Please design the carrier that holds six contacts in a microphone's connector. It sits in a Ø16 socket against a shoulder whose opening is Ø13; take that shoulder as the datum.

The contacts lie on a Ø7.8 circle at 0, 60, 120, 180, 240 and 300°. Each has a knurled seat, Ø2.02 and 5.5 long, with a short taper beyond it, and a Ø2.6 flange at the plug end. The contacts are pressed in from that end, and their flanges pass on the push of the plug. An M2 set screw comes in radially at 90°, 3 mm from the shoulder. It must stop the carrier from turning or pulling out, because the contacts have to line up with the plug's key.

There is 100 V DC between contacts, the solder joints are made close by, and the air may be damp. We need 300 a year.

The carrier has to insulate, stand the heat of soldering and grip knurled pins, which suits phenolic laminate. It is cut from 6 mm sheet and turned to diameter, so that the pins go in across the layers; in rod the layers run along the pins, which would wedge them apart. At Ø15.9 it slips into the socket with 0.05 mm all round.

A thickness of 6 mm takes the whole 5.5 mm seat and its taper, and puts the set screw at mid-height. The flanges press on the plug-side face, and the opposite face bears on the shoulder, so the plug's push never relies on the knurls.

Pressing pins into laminate can split it. The six holes are therefore reamed to Ø2, for 0.02 mm of interference, and have 3.05 mm of wall to the rim and 1.9 mm between them. A blind hole, Ø2.1 and 1 mm deep, takes the tip of the set screw. It locks both angle and height and stays well clear of the pins.

The part in FreeCAD (millimetres):

```python
"""Insert. z = 0 is its plug-side face; the face at z = 6 bears on the shoulder.

SOCKET_L and BASE_HOLE_Z place the shoulder and the set screw from the socket's open end.
"""

import FreeCAD as App
import Part
from FreeCAD import Vector
from math import cos, radians, sin

SOCKET_L = 24
BASE_HOLE_Z = 21
LOCK_AT, LOCK_HOLE, LOCK_DEPTH = 90, 2.1, 1  # the set screw enters the insert and lines its pins up with the key
INSERT_D, INSERT_T, PIN_CIRCLE, PIN_HOLE = 15.9, 6, 3.9, 2  # the holes stand two diameters from the laminate's rim
PINS = {"out+": 0, "return": 60, "supply": 120, "out-": 180, "earth": 240, "heater": 300}


def polar(r, angle, z=0):
    return Vector(r * cos(radians(angle)), r * sin(radians(angle)), z)


LOCK_SEAT = polar(INSERT_D / 2, LOCK_AT, BASE_HOLE_Z - SOCKET_L + INSERT_T)
PIN_AT = {name: polar(PIN_CIRCLE, a) for name, a in PINS.items()}

disc = Part.makeCylinder(INSERT_D / 2, INSERT_T)
for place in PIN_AT.values():
    disc = disc.cut(Part.makeCylinder(PIN_HOLE / 2, INSERT_T, place))

# the cutter starts at the hole's floor and runs out past the rim
outward = polar(1, LOCK_AT)
lock_floor = LOCK_SEAT - outward * LOCK_DEPTH
lock_hole = Part.makeCylinder(LOCK_HOLE / 2, 2 * LOCK_DEPTH, lock_floor, outward)

result = disc.cut(lock_hole)
Part.show(result)
```
